At each end of a bridge-shaped cleaning robot one casting joins the beam to the end housing and carries the brush's bearing; 6,000 a year, outdoors. The origin is the brush axis, y up, z outward. The beam, a 100 x 50 mm box extrusion, is centred at y = 115 and ends at z = -4. A flange with a 38 mm pilot seats at z = 14, on four M6 screws on a 56 mm circle. A 15 x 35 x 11 bearing lies from z = -35.5 and must float 1.5 mm each way. One end also takes four M6 screws at (±37, 115 ± 14) and a post on two M6 at y = -36 and -55, face z = -27. Under the tail two lugs, 38 mm over both, face the modules' frame at z = -23, from y = -75 to -90; they fit inside the post, a channel 39 mm wide inside. At the other, 13 mm posts at (±76, 25.7) stop the twist at 45 degrees, and an 8 mm and two 4 mm leads pass from flange to beam. A 42 mm motor reaches into the beam. A stuck end loads the part with 330 N m about the vertical.

A socket, a hanger and a bearing barrel in one piece suit die casting in A380; machining is kept to seats, pads and holes.

The socket grips 49 mm of beam. Only raised pads inside it are milled, to 0.8 mm over the beam's size, which takes the extrusion's tolerance and leaves room for epoxy. The 330 N m becomes 3.3 kN along each flank, shared by the bond and two rivets.

The hanger is 57 mm wide, so that its flanks meet the posts at 45 degrees. It is pocketed from the front and hollow behind, where the leads run up to the beam; a window passes the motor.

The bearing slides in a 35.02 mm bore between a floor and a circlip groove. A channel down the tail drains that bore, and the tail's face takes the post. The back core forms the bore too, 34 mm wide at its mouth with 1 degree of draft: the barrel is cast with a 6 mm wall, and 2 mm a side is left to bore for the pilot, and from 0.6 mm behind it to 1.4 mm at the floor for the bearing. Cast solid, it would be a 46 mm lump among 4 mm walls, which would be porous, and would block the core of the shaft's hole.

The model, in CadQuery:

```python
"""Yoke."""

import math
import cadquery as cq

BEAM_Y = 115  # middle of the beam over the brush axis
RIVET_HOLE = 4.9
LEAD = 0.5
FACING = 0.5  # stock on a cast face that is milled
SHUT_LEAN = 5  # of the steps on which a mould's halves shut
BEAM_W = 100
BEAM_H = 50
BEAM_R = 3
BEAM_END_Z = -4
DROP_D = 22  # width of the cable way, and of the notch in the beam's end where the leads enter it
YOKE_BACK_Z, SOCKET_FLOOR_Z, SOCKET_Z, HANGER_Z = 14, 10, -53, -40
SOCKET_W, SOCKET_H, SOCKET_R, SOCKET_PLAY, SOCKET_RELIEF = 112, 61, 8, 0.8, 1.4  # the play takes the extrusion's tolerance, and is filled with epoxy
SOCKET_RIVET_Z, SOCKET_RIVET_Y, SOCKET_PAD_X, SOCKET_PAD_W, SOCKET_CUT_R = -15, 14, 37, 9, 6
HANGER_W, HANGER_WALL, HANGER_RIB_Y, HANGER_WEB_Z = 57, 3.5, 53, (-19, -15)
YOKE_DRAFT, DROP_DRAFT = 1, 3  # the cable way's core shuts on that of the socket, and leans more
YOKE_BARREL_D, YOKE_PILOT_D, YOKE_PILOT_L, YOKE_LIP_D = 46, 38, 4, 28
YOKE_FLOOR_Z, BRUSH_FLOAT = -37, 1.5  # the brush's bearing floats so far each way in the yoke's bore
YOKE_PCD, YOKE_BOSS_D, YOKE_BOSS_Z = 56, 12, 2
YOKE_SCREWS = [(x, BEAM_Y + y) for x in (SOCKET_PAD_X, -SOCKET_PAD_X) for y in (SOCKET_RIVET_Y, -SOCKET_RIVET_Y)]
YOKE_WINDOW_D = 44
TAIL_W, TAIL_Z, TAIL_THREAD, TAIL_SCREWS = 14, -27, 9, [(0, -36), (0, -55)]
FOOT_W, FOOT_Y, FOOT_Z, FOOT_LUG = 38, -90, (-23, 4), (12, 15)  # two lugs under the tail; narrow enough for the hook's post
B6202 = (15, 35, 11)
CLIP_35 = (37, 1.5, 5.4, 3.4)
GROOVE_PLAY, SEAT_PLAY = 0.1, 0.02
YOKE_SEAT = B6202[1] + SEAT_PLAY  # H7: the outer rings stand still under their load, and slide in
BRUSH_BEARING_Z = YOKE_FLOOR_Z + BRUSH_FLOAT
BRUSH_SHOULDER_Z = BRUSH_BEARING_Z + B6202[2]
YOKE_CLIP_Z = BRUSH_SHOULDER_Z + BRUSH_FLOAT


def rise(length, degrees):
    """How far a slope of that angle rises over the length."""
    return length * math.tan(math.radians(degrees))


def ring_of(diameter, count=4, start=45):
    """Points evenly spaced on a bolt circle."""
    return [(diameter / 2 * math.cos(a), diameter / 2 * math.sin(a)) for a in (math.radians(start + 360 * k / count) for k in range(count))]


def level(z, centre=(0, 0)):
    return cq.Workplane("XY", origin=(centre[0], centre[1], z))


def turned(points):
    """A closed outline of (radius, z) points, revolved about Z."""
    return cq.Workplane("XZ").polyline(points).close().revolve(360, (0, 0, 0), (0, 1, 0))


def discs(points, diameter, z):
    return level(z).pushPoints(points).circle(diameter / 2)


def slab(width, height, radius, centre, z):
    outline = cq.Sketch().rect(width, height).vertices().fillet(radius)
    return level(z, centre).placeSketch(outline)


def drafted(profile, z, degrees):
    """The profile extruded up or down to z, narrowing by its draft."""
    start = profile.plane.origin.z
    prism = profile.extrude(abs(z - start), taper=degrees)
    return prism.mirror("XY", (0, 0, start)) if z < start else prism


def strips(lines, width, start, z, degrees):
    """One round-ended, drafted strip for each straight of the lines."""
    found = cq.Workplane("XY")
    for line in lines:
        for a, b in zip(line, line[1:]):
            angle = math.degrees(math.atan2(b[1] - a[1], b[0] - a[0]))
            middle = ((a[0] + b[0]) / 2, (a[1] + b[1]) / 2)
            strip = level(start, middle).slot2D(math.dist(a, b) + width, width, angle)
            found = found.union(drafted(strip, z, degrees))
    return found


def bored(diameter, z0, z1, lead=LEAD):
    """A bore from its mouth at z0 to z1, with a lead-in."""
    way = math.copysign(lead, z1 - z0)
    return turned([(0, z0), (diameter / 2 + lead, z0), (diameter / 2, z0 + way), (diameter / 2, z1), (0, z1)])


def groove(clip, z, diameter):
    """Section of the groove for a circlip that lies from z up, in a bore or on a shaft of that diameter."""
    near = diameter / 2 + math.copysign(1, diameter - clip[0])
    return [(near, z), (clip[0] / 2, z), (clip[0] / 2, z + clip[1] + GROOVE_PLAY), (near, z + clip[1] + GROOVE_PLAY)]


def yoke_back_cores():
    """What is hollow from the yoke's back: the cable way down to the pivot, the brush motor's window, the tail's channel, which drains the bearing's bore, that bore itself but for its stock, and the shaft's hole"""
    web, floor = HANGER_WEB_Z[1], BEAM_Y - BEAM_H / 2
    low, high = YOKE_PCD / 2, BEAM_Y - SOCKET_H / 2 - 1
    return [drafted(slab(HANGER_W - 2 * HANGER_WALL - 1, high - low, 3, (0, (high + low) / 2), YOKE_BACK_Z), web, 2),
            drafted(slab(DROP_D, floor + 8, 3, (0, floor / 2 + 4), YOKE_BACK_Z), web, DROP_DRAFT),
            drafted(discs([(0, BEAM_Y)], YOKE_WINDOW_D + 0.6, YOKE_BACK_Z), SOCKET_FLOOR_Z, 4),
            strips([[(0, 0), TAIL_SCREWS[1]]], TAIL_W / 2 + 1.4, YOKE_BACK_Z, TAIL_Z + TAIL_THREAD, 1.5),
            drafted(discs([(0, 0)], YOKE_SEAT - 2 * FACING, YOKE_BACK_Z), YOKE_FLOOR_Z + FACING, YOKE_DRAFT),
            drafted(discs([(0, 0)], YOKE_LIP_D + 0.5, YOKE_FLOOR_Z + FACING), HANGER_Z, 4)]


FOOT_LUGS = [(s * (FOOT_W - FOOT_LUG[0]) / 2, FOOT_Y + FOOT_LUG[1] / 2) for s in (1, -1)]


def foot_cores():
    """The lugs are hollow from behind"""
    return [drafted(slab(FOOT_LUG[0] - 5.5, FOOT_LUG[1] - 5.5, 2, at, FOOT_Z[1]), FOOT_Z[0] + 3, 2) for at in FOOT_LUGS]


def yoke_casting():
    under, pocket_w = BEAM_Y - SOCKET_H / 2, (HANGER_W - 3 * HANGER_WALL) / 2 - 0.5
    mouth_w, mouth_h = BEAM_W + 2 * SOCKET_RELIEF, BEAM_H + 2 * SOCKET_RELIEF
    yoke = drafted(slab(HANGER_W, under - 6, 5, (0, under / 2 + 7), YOKE_BACK_Z), HANGER_Z, YOKE_DRAFT)
    for s in (1, -1):
        for low, high in ((14, HANGER_RIB_Y - 1.5), (HANGER_RIB_Y + 1.5, under - 1)):
            yoke = yoke.cut(drafted(slab(pocket_w, high - low, 3, (s * (pocket_w + 3) / 2, (low + high) / 2), HANGER_Z), HANGER_WEB_Z[0], 2))
        yoke = yoke.cut(drafted(discs([(s * 18.2, 20.2)], 10.2, HANGER_WEB_Z[0]), YOKE_BOSS_Z, 2))  # behind the flange's upper screws
    yoke = (
        yoke.union(drafted(slab(SOCKET_W, SOCKET_H, SOCKET_R, (0, BEAM_Y), YOKE_BACK_Z), SOCKET_Z, YOKE_DRAFT))
        .union(drafted(discs([(0, 0)], YOKE_BARREL_D, YOKE_BACK_Z), HANGER_Z, YOKE_DRAFT))
        .union(strips(zip(ring_of(YOKE_PCD), ring_of(YOKE_LIP_D)), YOKE_BOSS_D + 0.5, YOKE_BACK_Z, YOKE_BOSS_Z, 2))
        .union(strips([[(0, 0), TAIL_SCREWS[1]]], TAIL_W, YOKE_BACK_Z, TAIL_Z, YOKE_DRAFT))
        .union(drafted(slab(FOOT_W, TAIL_SCREWS[1][1] - FOOT_Y, 2, (0, (TAIL_SCREWS[1][1] + FOOT_Y) / 2), FOOT_Z[1]), FOOT_Z[1] - HANGER_WALL, YOKE_DRAFT))
    )
    # behind the foot the tail's end is drafted the other way, as far as the step in the parting
    end_y = TAIL_SCREWS[1][1]
    behind = (
        cq.Workplane("YZ")
        .polyline([(end_y, FOOT_Z[1]), (end_y + rise(YOKE_BACK_Z - FOOT_Z[1], SHUT_LEAN), YOKE_BACK_Z), (end_y - TAIL_W, YOKE_BACK_Z), (end_y - TAIL_W, FOOT_Z[1])])
        .close()
        .extrude(TAIL_W, both=True)
    )
    yoke = yoke.union(drafted(discs(TAIL_SCREWS[1:], TAIL_W + 0.6, FOOT_Z[1]), YOKE_BACK_Z, YOKE_DRAFT).intersect(behind))
    for at in FOOT_LUGS:
        yoke = yoke.union(drafted(slab(*FOOT_LUG, 2, at, FOOT_Z[1]), FOOT_Z[0], YOKE_DRAFT))
    yoke = yoke.cut(drafted(slab(mouth_w, mouth_h, BEAM_R + 1, (0, BEAM_Y), SOCKET_Z), SOCKET_FLOOR_Z, 0.8))
    # pads in the socket, which are milled to the beam's size
    pads = [[(-mouth_w, BEAM_Y + y), (mouth_w, BEAM_Y + y)] for y in (SOCKET_RIVET_Y, -SOCKET_RIVET_Y)] + [[(x, BEAM_Y - mouth_h), (x, BEAM_Y + mouth_h)] for x in (SOCKET_PAD_X, -SOCKET_PAD_X)]
    yoke = yoke.union(
        strips(pads, SOCKET_PAD_W + 1, SOCKET_FLOOR_Z, SOCKET_Z, YOKE_DRAFT)
        .intersect(slab(mouth_w + 1, mouth_h + 1, 1, (0, BEAM_Y), SOCKET_Z).extrude(SOCKET_FLOOR_Z - SOCKET_Z))
        .cut(drafted(slab(BEAM_W + SOCKET_PLAY - 0.6, BEAM_H + SOCKET_PLAY - 0.6, 2, (0, BEAM_Y), SOCKET_Z), SOCKET_FLOOR_Z, 0.6))
        .cut(drafted(slab(mouth_w + 2, mouth_h + 2, 5, (0, BEAM_Y), SOCKET_Z), SOCKET_Z + 7, 25))
    )
    # screw bosses, tied to the walls by ribs on which the beam ends
    yoke = yoke.union(drafted(discs(YOKE_SCREWS, YOKE_BOSS_D, SOCKET_FLOOR_Z), BEAM_END_Z, 2))
    ties = [[(math.copysign(BEAM_W / 2, x), y), (x, y), (x, BEAM_Y + math.copysign(BEAM_H / 2, y - BEAM_Y))] for x, y in YOKE_SCREWS]
    yoke = yoke.union(strips(ties, HANGER_WALL + 1, SOCKET_FLOOR_Z, BEAM_END_Z, 2))
    for core in yoke_back_cores() + foot_cores():
        yoke = yoke.cut(core)
    return yoke


yoke = (
    yoke_casting()
    .cut(slab(BEAM_W + SOCKET_PLAY, BEAM_H + SOCKET_PLAY, SOCKET_CUT_R, (0, BEAM_Y), SOCKET_Z).extrude(BEAM_END_Z - SOCKET_Z))
    .cut(bored(YOKE_PILOT_D, YOKE_BACK_Z, YOKE_BACK_Z - YOKE_PILOT_L))
    .cut(bored(YOKE_SEAT, YOKE_BACK_Z - YOKE_PILOT_L, YOKE_FLOOR_Z))
    .cut(turned(groove(CLIP_35, YOKE_CLIP_Z, B6202[1])))
    .cut(discs(ring_of(YOKE_PCD), 6, YOKE_BACK_Z).extrude(YOKE_BOSS_Z - YOKE_BACK_Z))
    .cut(discs(YOKE_SCREWS, 6, BEAM_END_Z).extrude(YOKE_BACK_Z - BEAM_END_Z))
    .cut(discs(TAIL_SCREWS, 6, TAIL_Z).extrude(TAIL_THREAD))
    .cut(
        cq.Workplane("YZ")
        .pushPoints([(BEAM_Y + s * SOCKET_RIVET_Y, SOCKET_RIVET_Z) for s in (1, -1)])
        .circle(RIVET_HOLE / 2)
        .extrude(SOCKET_W, both=True)
    )
)

result = yoke
```
